A pool cleaner sucks debris through a slot in its flat underside, which runs 20 mm above the pool floor. At that height the suction spreads too widely to lift sand. Design the part that gathers it near the floor.

- Slot: 30 x 150 mm, the long side across the direction of travel.
- Four round spigots, 5.6 mm in diameter and 1.8 mm long, stand down from the underside, 28 mm ahead of and behind the slot's centre and 60 mm to each side. Each takes a screw with a 9 mm flanged head.
- Flow: 4.2 L/s.
- It must give way to drain covers and steps in the floor, and not scratch a liner.
- Chlorinated or salt water.
- Yearly need: 60,000.

Giving way without scratching calls for rubber, and EPDM stands chlorinated water. It is pressed in one piece.

The skirt measures 74 x 184 mm, which leaves room inside its walls for the screw heads. Its lip ends 8 mm above the floor. Round a lip of about 500 mm that is 4,000 mm² of gap, so 4.2 L/s enters at about 1 m/s, right at the floor.

The walls thin from 1.7 mm to 1.5 mm at the lip and lean inward, by 3 degrees outside and 2 degrees inside, so they fold at an obstacle. The outside draws freely from the mould; the inside is undercut by 0.35 mm a side, and the rubber stretches over that as it is stripped. The top web is 2 mm thick, 0.2 mm more than the spigots are long. The screws therefore bottom on the spigots and squeeze the rubber by a set amount. The opening is 0.5 mm larger than the slot all round, so no rubber hangs into the flow.

CAD program (CadQuery, mm):

```python
"""Inlet skirt. Soft skirt round the inlet that gathers the suction near the floor.

x is forward, y to the left, z up from the pool floor. The slot's centre lies at x = -68, y = 0; FLOOR_Z is the cleaner's underside.
"""

import math
import cadquery as cq


def slope(angle):
    return math.tan(math.radians(angle))


FLOOR_Z = 20
INLET = (-68, 30, 150)
SCREW_SPACING = (56, 120)
SPIGOT_D = 5.6


def tub(plan, z0, z1, grow=0, draft=0):
    """A rounded box whose plan (length, width, corner) holds at z0 and narrows toward z1."""
    length, width, corner = plan
    less = abs(z1 - z0) * slope(draft)

    def section(by):
        return (
            cq.Sketch()
            .rect(length + 2 * by, width + 2 * by)
            .vertices()
            .fillet(corner + by)
        )

    return (
        cq.Workplane("XY", origin=(INLET[0], 0, z0))
        .placeSketch(
            section(grow),
            section(grow - less).moved(cq.Location(cq.Vector(0, 0, z1 - z0))),
        )
        .loft(ruled=True)
    )


x, wide, long = INLET
plan = (74, 184, 8)

slot = (
    cq.Workplane("XY", origin=(x, 0, 0))
    .rect(wide + 1, long + 1)
    .extrude(30)
    .edges("|Z")
    .fillet(3.5)
)

skirt = (
    tub(plan, FLOOR_Z, 8, draft=3)
    .cut(tub(plan, FLOOR_Z - 2, 7, -1.8, draft=2))
    .cut(slot)
    .faces(">Z")
    .workplane(origin=(x, 0, FLOOR_Z))
    .rarray(*SCREW_SPACING, 2, 2)
    .hole(SPIGOT_D + 0.1)
)

result = skirt
```
